Please design the top of a painted two-drawer commode, 200 a year. Datum: mid-width, on the line of the front post faces, at the case's upper plane.

- Post outer faces: x ±482, y 0 and 436. The knees below stand 11.5 mm outside them.
- The front rail bows 34 mm forward. From the middle: radius 580 through 11.5°, reverse radius 540 down to a 3.5° slope, 190 straight, then radius 600 back to square. Drawer faces stand 11 mm proud of it.
- Two 8 mm dowels rise 15 mm at (±330, 14).
- Nine sliding clamps pull from below with 4 mm screws reaching 24 mm up: (±387, 170), (±387, 320), (±140, 367), (±284, 62), (0, 35).
- The clear span between side bearers is 816 mm, and between front and rear rails about 340 mm.

It carries 500 N with under 2 mm of sag, in heated homes. The back edge faces a wall.

The top must be stiff, cover what stands out below it, and be free to swell.

It is an edge-glued oak panel, 28 mm thick, with the grain along the width. Taken as a 340 mm wide beam over the 816 mm span, it sags 500 x 816³ / (48 x 11,000 x 622,000) = 0.8 mm. The thickness also leaves 4 mm above the 24 mm screw pilots.

The edge runs parallel to the serpentine and 18 mm outside posts and rail, which covers the drawer faces by 7 mm and the knees by 6.5 mm, or by 3 mm diagonally at their corners. At the back it overhangs 12 mm, about level with the rear knees, so the chest can stand close to the wall.

Only the front and both ends are moulded, with a 5 mm nose, a thumbnail and a 16 mm cove. These are plain arcs that router cutters can follow round the 30 mm corners. The two dowel holes, 16 mm deep, hold the front edge in place, so the seasonal movement goes rearward.

The model, in CadQuery:

```python
"""Top."""

import math
import cadquery as cq

CASE_W = 964
POST = 48
CASE_D = 436
HALF = CASE_W / 2 - POST
RUNNER_W = 26
SWELL_R, SWELL_TURN, HOLLOW_R, RUN, RUN_SLOPE, END_R = 580, 11.5, 540, 190, 3.5, 600
TOP_W = 1000
TOP_T = 28
TOP_CORNER = 30
TOP_BACK = 12  # overhang at the back
MOULD_W, NOSE_R, NOSE_TURN, THUMB_R, THUMB_TURN, COVE_R = 24, 5, 115, 22, 52, 16
DOWEL_D, DOWEL_L, DOWELS = 8, 30, [(-330, 14), (330, 14)]  # they fix the top's front edge, so that it swells rearward
BUTTON_L = 32
BUTTON_GAP = 5
BUTTON_X, BUTTON_Y = 140, (170, 320)  # on the rear rail and on the kickers
TOP_PILOT = (2.8, 24)
DOWEL_HOLE = (DOWEL_D, DOWEL_L / 2 + 1)
PROUD = 11
PULL_X = 285


def polar(start, length, angle):
    """The point at a distance and an angle from start."""
    a = math.radians(angle)
    return start[0] + length * math.cos(a), start[1] + length * math.sin(a)


def arc_end(start, heading, radius, turn):
    """The end of an arc that leaves start at heading and turns left (right if negative)."""
    chord = 2 * radius * math.sin(math.radians(abs(turn)) / 2)
    return polar(start, chord, heading + turn / 2)


# ends of the front's curves, from the middle to the right
SWELL_END = arc_end((0, 0), 0, SWELL_R, SWELL_TURN)
HOLLOW_END = arc_end(SWELL_END, SWELL_TURN, HOLLOW_R, RUN_SLOPE - SWELL_TURN)
RUN_END = polar(HOLLOW_END, RUN, RUN_SLOPE)
CURVE_END = arc_end(RUN_END, RUN_SLOPE, END_R, -RUN_SLOPE)
BOW = CURVE_END[1]
FACE_Y = -BOW - PROUD  # the drawer's face in the middle
PULL_Y = FACE_Y + HOLLOW_END[1] + (PULL_X - HOLLOW_END[0]) * math.tan(math.radians(RUN_SLOPE))
BUTTON_REACH = BUTTON_GAP + BUTTON_L / 2
BUTTONS = [(s * (HALF - RUNNER_W - BUTTON_REACH), y) for s in (-1, 1) for y in BUTTON_Y]
BUTTONS += [(s * BUTTON_X, CASE_D - POST - BUTTON_REACH) for s in (-1, 1)]
BUTTONS += [
    polar((s * PULL_X, PULL_Y + PROUD + POST if s else POST - BOW), BUTTON_REACH, s * RUN_SLOPE + 90)
    for s in (-1, 0, 1)
]


def top_rim():
    """The moulding runs along the front and both ends."""
    y = MOULD_W - (TOP_W - CASE_W) / 2
    half = TOP_W / 2 - MOULD_W
    back = CASE_D + TOP_BACK
    r = TOP_CORNER - MOULD_W

    def front(point, side):
        return side * point[0], point[1] + y - BOW

    return (
        cq.Workplane("XY")
        .moveTo(half, back)
        .lineTo(half, y + r)
        .radiusArc((half - r, y), r)
        .lineTo(*front(CURVE_END, 1))
        .radiusArc(front(RUN_END, 1), -END_R)
        .lineTo(*front(HOLLOW_END, 1))
        .radiusArc(front(SWELL_END, 1), -HOLLOW_R)
        .radiusArc((0, y - BOW), SWELL_R)
        .radiusArc(front(SWELL_END, -1), SWELL_R)
        .radiusArc(front(HOLLOW_END, -1), -HOLLOW_R)
        .lineTo(*front(RUN_END, -1))
        .radiusArc(front(CURVE_END, -1), -END_R)
        .lineTo(-half + r, y)
        .radiusArc((-half, y + r), r)
        .lineTo(-half, back)
    )


def moulding():
    """Nose, thumbnail and cove, as (distance outside the flat, height)."""
    nose = arc_end((MOULD_W - NOSE_R, 0), 0, NOSE_R, NOSE_TURN)
    thumb = arc_end(nose, NOSE_TURN, THUMB_R, THUMB_TURN)
    plane = cq.Plane(origin=(TOP_W / 2 - MOULD_W, CASE_D + TOP_BACK, 0), xDir=(1, 0, 0), normal=(0, -1, 0))
    return (
        cq.Workplane(plane)
        .moveTo(-4, 0)
        .lineTo(MOULD_W - NOSE_R, 0)
        .radiusArc(nose, -NOSE_R)
        .radiusArc(thumb, -THUMB_R)
        .radiusArc((0, TOP_T), COVE_R)
        .lineTo(-4, TOP_T)
        .close()
    )


def pilots(points, d, depth):
    """Holes from below."""
    return cq.Workplane("XY").pushPoints(points).circle(d / 2).extrude(depth)


top = top_rim().close().extrude(TOP_T)  # edge-glued boards with the grain along the width, drawn as one panel
top = top.union(moulding().sweep(top_rim().wire(), transition="transformed"))
top = top.cut(pilots(BUTTONS, *TOP_PILOT))
top = top.cut(pilots(DOWELS, *DOWEL_HOLE))

result = top
```
